The body of a round airlock on a vacuum chamber. Goods slide along its bore, and it is pumped to full vacuum with 1 bar outside.

It is welded between two 16 mm thick flanges of 360 mm bore, whose outer faces are 435 mm apart. The bore must run through flush. Each flange has two ears, 222 mm from the axis, where the door clamp pulls with up to 5.7 kN per ear. The flanges must stay flat enough to seal. The tube also passes through the chamber's side wall, which will be cut to suit it.

Fittings with round spigots are welded in radially. From the tube's inner end:
- 18 mm at 215, on top;
- 18 mm at 160, underneath;
- 26 mm at 304, underneath.

The bore is wiped with ethanol. 150 a year; no special tooling.

Length follows from the flanges: 435 − 2 x 16 = 403 mm. The bore is 360.

Vacuum asks little of the wall. At 6 mm the hoop stress is 0.1 x 186 / 6 = 3 MPa, and the tube would buckle only at some 18 bar. The ears set the thickness: they pull well outside the tube and try to twist the flanges, and a thin wall would let them. So I keep 6 mm.

Tube of this size is easily made from sheet: laser-cut one blank of 304, roll it and weld one seam. The holes are cut in the flat with the outline, which saves drilling into a curve. Rolling squeezes the bore side of the plate, and closes the largest hole there by about 26.7 x 3 / 183 = 0.44 mm. I therefore cut every hole 0.7 mm over its spigot, 18.7 and 26.7 mm, so that the fittings still drop in.

The model, in OpenSCAD:

```openscad
// Airlock tube.

$fn = 360;

LENGTH = 1120;
WELD_GAP = 0.2;  // on the diameter: a fitting's play in the wall
STEP = 2;  // on the diameter: the shoulder that sets a fitting square
LOCK_BORE = 360;
LOCK_L = 435;
LOCK_OUT = 406;
LOCK_WALL = 6;  // keeps the flanges from twisting under the door clamps
LOCK_D = LOCK_BORE + 2 * LOCK_WALL;
ROLL_GAP = 0.5;  // more room in the tube's holes, which close on the bore side as it is rolled
FLANGE_T = 16;
TUBE_L = LOCK_L - 2 * FLANGE_T;
SEAT_X = LENGTH + LOCK_OUT - LOCK_L;  // inner
GAUGE_X = 1322;
DRAIN_X = 1267;
PUMP_X = 1411;
KF25_D = 28;
SOCKET_D = 20;
KF25_HOLE = KF25_D - STEP + WELD_GAP;
SOCKET_HOLE = SOCKET_D - STEP + WELD_GAP;
TUBE_X = SEAT_X + FLANGE_T;
TUBE_HOLES = [  // size, place, top or bottom
    [SOCKET_HOLE + ROLL_GAP, GAUGE_X, 1],
    [SOCKET_HOLE + ROLL_GAP, DRAIN_X, -1],
    [KF25_HOLE + ROLL_GAP, PUMP_X, -1]
];

module tube() {
    difference() {
        rotate([90, 0, 90])
            linear_extrude(TUBE_L)
                difference() {
                    circle(d = LOCK_D);
                    circle(d = LOCK_BORE);
                }
        for (hole = TUBE_HOLES)
            translate([hole[1] - TUBE_X, 0, hole[2] * LOCK_BORE / 2])
                cylinder(d = hole[0], h = 4 * LOCK_WALL, center = true);
    }
}

tube();
```
